When a breaker's contact opens under a short circuit of up to 25 kA, the arc runs along a copper horn 6 mm wide into a stack of splitter plates, and this part is one side wall of that passage. Take the stack's mouth and the iron face above the passage as datums. The lower runner lies 21.7 mm below that face for the first 8 mm from the mouth, then climbs until it is 13.7 mm below at 17.6 mm; a rib ends the space at 27.6 mm. The contacts part between 11 and 21 mm from the mouth. Ribs on the case carry the part from outside, their tops 2 mm from the horn's flank, and gas must be able to flow back behind it. Each year takes 300,000.

The wall stands millimetres from an arc, where a plastic would char and conduct, so I choose steatite, pressed from powder and fired. That process likes one flat section and strays in size, which settles the rest.

The plate is 1.8 mm thick and lies 0.15 mm clear of the horn, on the ribs. Behind it, the whole depth down to the case wall is left to the returning gas, which flows round the ribs.

Its outline is 27.2 mm long and 21.1 mm high at the mouth. The lower edge follows the runner up its slope, and the far end covers the contacts over their full travel. I keep 0.3 mm to the runner and to the iron above, so an oversize plate still drops in. All corners are rounded by 0.5 to 2 mm, because sharp ones chip in pressing and handling.

CAD program (OpenSCAD, mm):

```openscad
// Long liner.

$fn = 96;

CHUTE = [6.5, 34.85];
CHUTE_LONG = 20;
LINER = 1.8;
LINER_END = 44;
CHUTE_MOUTH = CHUTE[0] + CHUTE_LONG / 2 + 0.2;
CHAMBER_TOP = 45.7;

function unit(v) = v / norm(v);
function xy(c) = [c[0], c[1]];

// The arc that rounds corner c between its neighbours, c = [x, y, radius]
function rounded(before, c, after) =
    let (
        u = unit(xy(before) - xy(c)),
        v = unit(xy(after) - xy(c)),
        half = acos(u * v) / 2,
        centre = xy(c) + unit(u + v) * c[2] / sin(half),
        first = xy(c) + u * c[2] / tan(half) - centre,
        start = atan2(first[1], first[0]),
        turn = sign(u[1] * v[0] - u[0] * v[1]) * (180 - 2 * half),
        steps = ceil($fn * abs(turn) / 360)
    )
    [for (i = [0 : steps])
        centre + c[2] * [cos(start + turn * i / steps), sin(start + turn * i / steps)]];

// A flat shape through its corners, [x, y, radius]
module shape(corners) {
    n = len(corners);
    polygon([
        for (i = [0 : n - 1])
            each rounded(corners[(i + n - 1) % n], corners[i], corners[(i + 1) % n])
    ]);
}

// A steatite plate that narrows the arc's way from the contacts to the stack; the gas flows back behind it.
// x and y are the breaker's own: the stack's mouth is at x = CHUTE_MOUTH, the iron face above at y = CHAMBER_TOP.
// The side at z = 0 lies on the ribs
module make_liner(far_side) {
    linear_extrude(height = LINER)
        shape(concat(
            [[CHUTE_MOUTH + 0.1, 24.3, 0.5], [24.6, 24.3, 1]],
            far_side,
            [[CHUTE_MOUTH + 0.1, CHAMBER_TOP - 0.3, 0.5]]
        ));
}

make_liner([[33.9, 32.3, 2], [LINER_END, 32.3, 1], [LINER_END, CHAMBER_TOP - 0.3, 1]]);
```
